Each curtain opener hangs from two runners of a curtain track, and each runner's eye needs something to hang on.

The lower end is held in a plastic block. Heights count from the floor of its slot, and distances from the upright axis:
- Slot: 1.9 mm wide at its top and 1.7 mm at its floor, from 4.9 mm in front of the axis to 0.85 mm behind it.
- A cap closes it. Its tongue comes down to 1.6 mm above the floor, in front of the axis, with its edge rounded to 1.6 mm. Round the hook, the cap's top is at 13.7 mm. The hook is first put through the cap, foot down; the opening for it is 1.8 mm wide and runs from 0.9 mm in front of the axis to 4.8 mm behind it.
- The runner's eye should bear at about 23.5 mm, on the axis. Eyes pass nothing thicker than 2 mm, and their lower bar is up to 4 mm thick.
- The user hooks it in from the front by hand. It must not turn in the block.
- Loads: 50 N upward, or 10 N along the track.
- Visible, indoors. 200,000 a year.

Bent wire is the simplest part that fits a runner's eye. I choose 1.6 mm hard-drawn stainless: it fills the space under the tongue, passes the eye and needs no coating.

The lower end is a plain foot, bent forward and reaching 4.6 mm from the axis. The tongue over it takes the upward pull, and the slot stops it turning, so no thread is needed.

The eye is 6.8 mm inside and centred over the shank, thanks to a small counter-bend below it. A pull therefore doesn't bend the shank above the cap. Its mouth faces the front and is about 4.8 mm wide.

At 50 N the side of the eye bends with 50 × 4.2 = 210 N mm, about 630 MPa with the curvature and the direct pull counted. A 10 N drag acts 10.6 mm above the cap and gives about 265 MPa. Hard-drawn 301 takes both. After bending, the hooks are tumbled bright, which also takes the burrs off the cut ends.

The part in CadQuery (millimetres):

```python
"""Hook. The origin is on the upright axis, at the middle of the foot's wire, 0.8 mm above the slot's floor; the front is toward -Y."""

import math
import cadquery as cq

SHOULDER = 80
BLOCK_BOTTOM = SHOULDER - 0.06
HOOK_WIRE, HOOK_R, HOOK_NECK_R, HOOK_EYE_Z, HOOK_TIP = 1.6, 4.2, 2.4, 102.6, 10
HOOK_NECK = math.degrees(math.acos(HOOK_NECK_R / (HOOK_NECK_R + HOOK_R)))
HOOK_END = BLOCK_BOTTOM + 3.4
HOOK_FOOT = 4.6
HOOK_SHANK = HOOK_EYE_Z - (HOOK_R + HOOK_NECK_R) * math.sin(math.radians(HOOK_NECK)) - HOOK_END


def on_eye(angle):
    a = math.radians(angle)
    return HOOK_R * math.cos(a), HOOK_EYE_Z - HOOK_END + HOOK_R * math.sin(a)


path = (
    cq.Workplane("YZ")
    .moveTo(-HOOK_FOOT, 0)
    .lineTo(-HOOK_NECK_R, 0)
    .tangentArcPoint((0, HOOK_NECK_R), relative=False)
    .lineTo(0, HOOK_SHANK)
    .tangentArcPoint(on_eye(-HOOK_NECK), relative=False)
    .threePointArc(on_eye(90), on_eye(180 + HOOK_TIP))
)

hook = cq.Workplane("XZ", origin=(0, -HOOK_FOOT, 0)).circle(HOOK_WIRE / 2).sweep(path)

result = hook
```
